This gear turns a toy crawler's driven axle. Heights are along its axis from the gear case's middle.

- Axle: 3.5 mm steel with a flat 0.5 mm deep, pushed right through by a child.
- Driven by a 10-tooth PA6 pinion, module 0.5, profile shift +0.35, 11 mm away, at heights 4.3 to 6.7. The wheel below the pinion ends at 4.3.
- Runs in two plain seats with floors at ±8.7. The upper seat is 5.85 mm in bore; its boss is 7.9 mm across and starts at 5.75. The lower seat narrows from 5.71 mm in bore at −2.05 to 5.57 mm at its floor.
- Another acetal gear turns loose on it between −1.9 and 4.45. Its bore widens from 5.71 mm at the lower end to 5.85 mm at the upper.
- Torque 0.020 N·m running, 0.074 N·m stalled, both ways, at 150 rpm.
- Greased, indoors. 30,000 a year.

The part is gear, shaft and coupling at once, so I mould it in one piece. Acetal slides well and differs from the PA6 pinion it meshes with. The gear loose on the hub is acetal too, a pair that wears faster, so it depends on the grease.

The centre distance gives 34 teeth: (10 + 34) × 0.5 / 2 = 11 mm, with a shift of −0.35 to match the pinion. The teeth are 2.1 mm wide. A stall puts 74 / 8.5 = 8.7 N on them. They are 1.25 mm high and only 0.78 mm thick at the root, so the form factor is about 0.18 and the stress 8.7 / (2.1 × 0.5 × 0.18) = 46 MPa. Acetal yields at about 65 MPa, and a nearly sharp root, of 0.03 mm radius, would raise the stress about 1.5 times, to 69 MPa. I round the roots to 0.15 mm, which raises it only about 1.25 times, to 58 MPa. The pinion's teeth reach 3.15 mm from its axis and stop 11 − 3.15 − 7.7 = 0.15 mm short of the root circle, so they clear the radius.

The upper seat starts below the wheel's outer face. I dish the wheel 1.1 mm deep and 12.4 mm across, so the 7.9 mm boss fits inside.

The hub is 17.1 mm long, which leaves 0.15 mm at each seat floor. It is 5.7 mm in diameter at the wheel and narrows slightly to both ends for release.

The D-shaped bore has 0.05 mm of play all round and runs the full length, since one small flat takes the whole torque. Both its mouths widen to lead the axle in.

CAD program (CadQuery, mm):

```python
"""Output gear."""

import math
import cadquery as cq

CORE_DRAFT = 0.6
LEAD_IN = 0.3
PLAY = 0.2
AXLE_D = 3.5
AXLE_FLAT = 0.5
CASE_W = 19
SEAT_FLOOR = CASE_W / 2 - 0.8
MODULE, PRESSURE_ANGLE, SHIFT, THINNING = 0.5, 20, 0.35, 0.05
LARGE_TEETH = 34
LARGE_FORM = (-SHIFT, 1.25, 1.25)
ROOT_R = 0.15  # a sharp root would overload the acetal at a stall
SLEEVE_D = 5.7
AXLE_PLAY = 0.05
END_FLOAT = 0.15
OUTPUT_BACK, OUTPUT_WEB, OUTPUT_FACE, OUTPUT_DISH_D = 4.6, 5.6, 6.7, 12.4


def slope(angle):
    return math.tan(math.radians(angle))


def d_section(grow, z):
    """The axle's section, grown all round; the flat faces +Y."""
    radius, flat = AXLE_D / 2 + grow, AXLE_D / 2 - AXLE_FLAT + grow
    x = math.sqrt(radius**2 - flat**2)
    return cq.Workplane("XY", origin=(0, 0, z)).moveTo(x, flat).threePointArc((0, -radius), (-x, flat)).close().val()


def involute(angle):
    return math.tan(angle) - angle


def tooth_half_angle(teeth, shift, radius):
    """Half the angle that an involute tooth takes up at this radius; below the base circle its flank is radial."""
    pitch_r, alpha = MODULE * teeth / 2, math.radians(PRESSURE_ANGLE)
    thickness = MODULE * (math.pi / 2 + 2 * shift * math.tan(alpha)) - THINNING
    return thickness / (2 * pitch_r) + involute(alpha) - involute(math.acos(min(pitch_r * math.cos(alpha) / radius, 1)))


def spur_outline(plane, teeth, shift, addendum, dedendum, gap_on_x=False):
    """Involute teeth with radial feet and rounded roots."""
    pitch_r = MODULE * teeth / 2
    root, tip = pitch_r + MODULE * (shift - dedendum), pitch_r + MODULE * (shift + addendum)
    start = max(root, pitch_r * math.cos(math.radians(PRESSURE_ANGLE)))
    radii = [start + (tip - start) * f for f in (0, 0.15, 0.4, 0.7, 1)]
    point = lambda r, angle: (r * math.cos(angle), r * math.sin(angle))
    step, foot = 2 * math.pi / teeth, tooth_half_angle(teeth, shift, root)
    turn = math.asin(ROOT_R / (root + ROOT_R))  # the angle that a root's rounding takes up
    rise = (root + ROOT_R) * math.cos(turn)  # the radius at which it meets the tooth's foot
    gear = plane.moveTo(*point(rise, 0.5 * gap_on_x * step - foot))
    for k in range(teeth):
        middle = (k + 0.5 * gap_on_x) * step
        up, down = [[point(r, middle + side * tooth_half_angle(teeth, shift, r)) for r in radii] for side in (-1, 1)]
        gear = (
            gear.lineTo(*up[0])
            .spline(up[1:], includeCurrent=True)
            .threePointArc(point(tip, middle), down[-1])
            .spline(down[-2::-1], includeCurrent=True)
            .lineTo(*point(rise, middle + foot))
            .tangentArcPoint(point(root, middle + foot + turn), relative=False)
            .threePointArc(point(root, middle + step / 2), point(root, middle + step - foot - turn))
            .tangentArcPoint(point(rise, middle + step - foot), relative=False)
        )
    return gear.close()


end = SEAT_FLOOR - END_FLOAT
hub = (
    cq.Workplane("XZ")
    .polyline([
        (0, -end),
        (SLEEVE_D / 2 - (OUTPUT_BACK + end) * slope(CORE_DRAFT), -end),
        (SLEEVE_D / 2, OUTPUT_BACK),
        (SLEEVE_D / 2, OUTPUT_WEB),
        (SLEEVE_D / 2 - (end - OUTPUT_WEB) * slope(CORE_DRAFT), end),
        (0, end),
    ])
    .close()
    .revolve(360, (0, 0, 0), (0, 1, 0))
    .faces("<Z or >Z")
    .edges()
    .chamfer(END_FLOAT)
)

# the wheel is dished, and the cover's seat reaches into it
wheel = (
    spur_outline(cq.Workplane("XY", origin=(0, 0, OUTPUT_BACK)), LARGE_TEETH, *LARGE_FORM, gap_on_x=True)
    .extrude(OUTPUT_FACE - OUTPUT_BACK)
    .cut(cq.Workplane("XY", origin=(0, 0, OUTPUT_WEB)).circle(OUTPUT_DISH_D / 2).extrude(OUTPUT_FACE - OUTPUT_WEB))
)

# a straight D-bore with a lead-in at each end
mouth = (AXLE_PLAY + PLAY, end), (AXLE_PLAY, end - 2 * LEAD_IN)
sections = [d_section(grow, z) for grow, z in (*mouth, *[(grow, -z) for grow, z in reversed(mouth)])]
bore = cq.Workplane(obj=cq.Solid.makeLoft(sections, True))

result = hub.union(wheel).cut(bore)
```
